200 of these a year close the front of camera pods on an indoor inspection robot, and hold the camera behind them. The pod is a tube 76 mm wide and high with bowed sides, sawn off square, with M3 threads 26.5 mm either side of its middle and 32 mm above and below. The camera's flange lies against the back of this part, 8 mm above the middle, with M3 threads 46 mm apart that go right through its 5 mm. It weighs up to 0.75 kg and looks out through a round window, 34 mm across and 2 mm thick, which is glued in. A microphone or lamp, 14 mm across, sits 23 mm below the middle. The pod tilts 90° up and down.

The window sets the thickness. It needs a seat 2.5 mm deep, so that it lies 0.4 mm below the surface over its glue, and a ledge to rest on. A 5 mm plate leaves 2.5 mm for that ledge. The hole behind is 28 mm, so the ledge is 3.2 mm wide all round.

The camera hangs on the plate by two countersunk M3 × 10 screws, which use its full 5 mm of thread. Four more such screws hold the plate to the tube, so the camera comes out with the face as one unit. All heads are flush, and those of the camera clear the window's seat by 2.4 mm.

The outline follows the tube but stands 1 mm proud, which hides the sawn edge. It is laser-cut from 6061, with seat and holes milled, then tumbled and powder coated.

CAD program (CadQuery, mm):

```python
"""Pod face, lying on its back: heights on the pod run along y from its middle, and z points out of the pod."""

import cadquery as cq

CLEAR = {3: 3.4, 4: 4.5, 5: 5.5, 6: 6.6, 8: 9}  # ISO 273 medium
POD_W = 76
POD_FLAT = 60
POD_H = 76
POD_FACE_T = 5
POD_CREASE = (35.5, 26)  # where the facets along the tube's corners meet its bowed sides
POD_RIM = 1
POD_SCREWS = [(x, z) for x in (-26.5, 26.5) for z in (-32, 32)]
LENS_D, LENS_Z, AUX_D, AUX_Z, CAMERA_HOLES = 34, 8, 14, -23, 46


def pod_outline():
    x, y = POD_CREASE
    wire = (
        cq.Workplane("XY")
        .moveTo(POD_FLAT / 2, -POD_H / 2)
        .lineTo(x, -y)
        .threePointArc((POD_W / 2, 0), (x, y))
        .lineTo(POD_FLAT / 2, POD_H / 2)
        .lineTo(-POD_FLAT / 2, POD_H / 2)
        .lineTo(-x, y)
        .threePointArc((-POD_W / 2, 0), (-x, -y))
        .lineTo(-POD_FLAT / 2, -POD_H / 2)
        .close()
        .val()
    )
    return wire.fillet2D(3, wire.Vertices())


CAMERA_SCREWS = [(k * CAMERA_HOLES / 2, LENS_Z) for k in (-1, 1)]

t = POD_FACE_T
result = (
    cq.Workplane("XY")
    .add(pod_outline())
    .toPending()
    .offset2D(POD_RIM)
    .extrude(t)
    .faces(">Z")
    .workplane(origin=(0, 0, t))
    .moveTo(0, LENS_Z)
    .cboreHole(LENS_D - 6, LENS_D + 0.4, 2.5)
    .moveTo(0, AUX_Z)
    .hole(AUX_D + 0.3)
    .pushPoints(POD_SCREWS + CAMERA_SCREWS)
    .cskHole(CLEAR[3], 2.24 * 3, 90)  # for ISO 10642 screws
)
```
